- What it is for: close the top of a drone's slide-in battery and latch it in the aircraft.
- Heights from the bay's floor, distances forward from the chassis' tail edge, in mm.
- Lower half: ABS, 27.8 wide and 56.8 long, narrower at both ends, rim at height 4.9, with a tongue 0.6 high and 0.5 thick on the rim's inner half. Joined for good, without screws. It stops in the bay with its rear end 3.8 behind the chassis' tail edge.
- Cell: top at 7.95; it swells with age.
- Contact socket: 11.0 wide, top at 8.7, near the front, from 46.6 to 51.8 ahead. Fixed blades enter it from the front and from above as the battery slides in, with 4 N of friction.
- Chassis: two upright spring arms, inner faces at ±14.0, from 16.9 to 21.1 ahead, top at height 7.5. Each presses with 4 N when pushed out 0.7, and takes 0.8 at most.
- The battery weighs 17 g, must go in more easily than it comes out, and should stay in when the drone falls. 2,500 changes.
- Total battery height up to 10; 50,000 a year.

With the spring arms given, the latch is only a matter of two lugs and their angles. Each lug reaches ±14.7 mm and so lifts its arm by 0.7 mm. The leading face slopes at 25° to the slide and the holding face at 40°. With a friction of 0.3 the two arms then ask 8 N x tan 42° = 7 N going in and 8 N x tan 57° = 12 N coming out, before the contacts' own friction of 4 N.

In a fall, 12 N + 4 N = 16 N hold the 17 g battery against 940 m/s², or 96 g. A fall of 1 m square on the tail stays below that only if the drone takes more than 10 mm to stop, so the battery may come out in such a fall. Drop tests must show from what height it stays in.

The lid is injection moulded in ABS like the lower half, so the two weld by ultrasound. A rebate takes the tongue with 0.1 mm of play. As moulded, a ridge 0.3 mm high runs round the rebate's roof and melts onto the tongue.

The roof is 0.95 mm thick with its top at 9.8 mm, which leaves the cell 0.9 mm to swell. A window 10 mm wide, open at the front, lets the blades in; its edges lap 0.5 mm over each shoulder of the socket and keep it from lifting.

The model, in build123d:

```python
"""Battery lid, in the aircraft's axes: the bay's floor is at z = 8.5, the chassis' tail edge at y = 31, and the nose points to -y.

The result is the lid as welded. For the mould, make_battery_lid(welded=False) gives it with its ridge.
"""

import functools
import math
from build123d import *

DRAFT = 1.0
SIDES = (1, -1)
LIGHT_TOP = 8.5
BAY_FLOOR = LIGHT_TOP
PACK_H, PACK_WALL, PACK_SKIN, PACK_END = 9.8, 1.05, 0.95, 34.8
PACK = [(9.0, -22.0), (13.9, -14.4), (13.9, 24.0), (9.3, 28.0), (9.5, 33.2)]  # the half outline
PACK_SEAM = BAY_FLOOR + PACK_H / 2
STEP_H, STEP_PLAY, WELD_RIDGE, WELD_SINK = 0.6, 0.1, (0.35, 0.3), 0.2  # the tray's tongue; base and height of the lid's energy director, and how far the lid sinks as that melts
CATCH_X = PACK[1][0] + 0.1
CATCH_Y = 9.9
CATCH_TOP = 16.0
CATCH_EDGE = 0.3
CATCH_LIFT, CATCH_PLAY, CATCH_HOLD, CATCH_LEAD, CATCH_CREST = 0.7, 0.04, 40, 25, 0.4
POWER_Y = -18.2
POWER_SOCKET = (11.0, 5.2, 4.6)
POWER_WINDOW = POWER_SOCKET[0] - 1.0
LOW = (Align.CENTER, Align.CENTER, Align.MIN)


def level(z):
    return Plane.XY.offset(z)


def flipped(points):
    return [(-x, z) for x, z in points[::-1]]


def pack_outline(inset):
    with BuildSketch() as plan:
        with BuildLine():
            Polyline(*flipped(PACK), *PACK)
            ThreePointArc(PACK[-1], (0, PACK_END), flipped(PACK)[0])
        make_face()
        offset(amount=-inset, kind=Kind.INTERSECTION) if inset else None
        fillet(plan.vertices(), 1.6 - inset)
    return plan.sketch.face()


def pack_tub(way, inset=0.0):
    """One half of the battery case as a solid, or with an inset the room in it; way is 1 for the upper half."""
    with BuildPart() as tub:
        extrude(Pos(0, 0, PACK_SEAM) * pack_outline(inset), amount=PACK_H / 2 - min(inset, PACK_SKIN), dir=(0, 0, way))
        draft([f for f in tub.faces() if abs(f.normal_at().Z) < 0.1], Plane((0, 0, PACK_SEAM), z_dir=(0, 0, way)), DRAFT)
        if not inset:
            chamfer(tub.edges().group_by(Axis.Z)[-1 if way > 0 else 0], 0.5)
    return tub.part


def pack_step(play, height=STEP_H):
    """The tongue on the lower half's rim, or with play the rebate for it."""
    with BuildPart() as step:
        extrude(Pos(0, 0, PACK_SEAM) * pack_outline(PACK_WALL / 2 - play), amount=height, dir=(0, 0, 1))
        if not play:
            extrude(Pos(0, 0, PACK_SEAM) * pack_outline(PACK_WALL), amount=1, dir=(0, 0, 1), mode=Mode.SUBTRACT)
    return step.part


def energy_director(roof):
    """The ridge under the rebate's roof, which ultrasound melts against the tongue."""
    (base, high), middle = WELD_RIDGE, 0.75 * PACK_WALL
    with BuildPart() as ridge:
        for way, mode in ((-1, Mode.ADD), (1, Mode.SUBTRACT)):
            loft([Pos(0, 0, PACK_SEAM + z) * pack_outline(middle + way * half) for z, half in ((roof - high, 0.02), (roof, base / 2))], ruled=True, mode=mode)
    return ridge.part


def pack_grips(way):
    with BuildPart() as grips:
        with Locations(*[(s * (PACK[-1][0] - 0.35), y, PACK_SEAM) for s in SIDES for y in (29.7, 31.2)]):
            Cone(0.6, 0.45, PACK_H / 2 - 1, align=LOW, rotation=(90 - 90 * way, 0, 0))
    return grips.part


def power_window():
    """The blades come in through this window; the roof laps over the socket's shoulders, 0.15 clear of them."""
    with BuildPart() as window:
        with BuildSketch(level(PACK_SEAM)):
            with Locations((0, POWER_Y + POWER_SOCKET[1] / 2 - 0.2)):
                RectangleRounded(POWER_WINDOW, 2 * POWER_SOCKET[1], 0.5, align=(Align.CENTER, Align.MAX))
        extrude(amount=PACK_H, taper=-0.6)
    return window.part


def catch_lugs():
    """Each lug lifts its arm by 0.7 as the battery is pushed home. There it lies at the arm's front edge, and the arm is at rest so that it does not creep."""
    hold, lead = (1 / math.tan(math.radians(angle)) for angle in (CATCH_HOLD, CATCH_LEAD))
    root, crest = PACK[1][0] - 0.2, CATCH_X + CATCH_LIFT
    y = CATCH_Y - CATCH_PLAY + (CATCH_EDGE - CATCH_LIFT) * hold
    with BuildPart() as lugs:
        with BuildSketch(level(PACK_SEAM)):
            Polygon((root, y - CATCH_CREST - (crest - root) * lead), (crest, y - CATCH_CREST), (crest, y), (root, y + (crest - root) * hold), align=None)
            mirror(about=Plane.YZ)
        extrude(amount=CATCH_TOP - PACK_SEAM - 0.4)
    return lugs.part


@functools.cache
def make_battery_lid(welded=True):
    """As it is in the battery; or as it is moulded, before its energy director has melted and spread over the tongue."""
    roof = STEP_H if welded else STEP_H + WELD_RIDGE[1] - WELD_SINK
    with BuildPart() as lid:
        add([pack_tub(1), pack_grips(1), catch_lugs()])
        add([pack_tub(1, PACK_WALL), pack_step(STEP_PLAY, roof)], mode=Mode.SUBTRACT)
        if not welded:
            add(energy_director(roof))
        add(power_window(), mode=Mode.SUBTRACT)
    return lid.part


result = make_battery_lid()
```
